Two upright aluminium bars, 60 x 8 mm, carry a coil's current up past a steel clamp inside an oil-filled transformer, and in a short circuit they push each other apart with about 1 kN. Measured outward from the coil's axis, the bars lie at 168 to 176 mm and 194 to 202 mm, centred on y = 0, and when this brace is fitted both are fixed below and the inner one also above. It bolts on a 5 mm steel flange with two M8 bolts at 130 mm, y ±43; the flange's flat runs from 112 to 152 mm and the tank wall stands at 231 mm. The brace must insulate the bars, at 231 V, in oil of up to 105 °C, and 1,800 are needed a year.

With the inner bar fixed at both ends, nothing closed can be threaded over the pair. The cleat is therefore a comb that slides in sideways, with two slots open toward one edge. Each slot is 8.8 mm wide, 0.4 mm of play a side, and its straight part ends level with the bar's edge.

The outer tooth takes the push. It is 14.6 mm wide and 20 mm thick, and 1 kN acts about 34 mm from its root: 34,000 / (20 x 14.6²/6) = 48 MPa. Densified wood bears that, insulates, and soaks in hot oil without harm.

At 104 x 106 mm the plate starts 1 mm clear of the flange's bend and ends 14 mm short of the tank wall. Two 9 mm holes take the bolts.

I cut it from board on a router, since a laser would char the edges and leave a path for current to creep along. The slots' round ends suit the 8 mm cutter.

CAD program (build123d, mm):

```python
"""Bar cleat. A comb on the upper clamp that braces a coil's two bars against short-circuit forces.
The origin is the middle of its underside, 165 mm out from the coil's axis, and +x points outward."""

from build123d import *

flange_hole_x = 130
bar_width = 60
bar_t = 8
start_riser_x = 168
finish_riser_x = 194
bar_cleat_size, bar_cleat_x, bar_cleat_slot = (104, 106), 165, bar_t + 0.8
cleat_t = 20
cleat_bolt_pitch = 86
clearance = {8: 9, 10: 11, 12: 13.5, 16: 17.5, 30: 31}

with BuildPart() as cleat:
    with BuildSketch():
        RectangleRounded(*bar_cleat_size, 4)
        with Locations(*[(x + bar_t / 2 - bar_cleat_x, bar_width / 2) for x in (start_riser_x, finish_riser_x)]):
            SlotCenterToCenter(2 * bar_width, bar_cleat_slot, rotation=90, mode=Mode.SUBTRACT)
    extrude(amount=cleat_t)
    with Locations((flange_hole_x - bar_cleat_x, 0)), GridLocations(0, cleat_bolt_pitch, 1, 2):
        Hole(clearance[8] / 2)

result = cleat.part
```
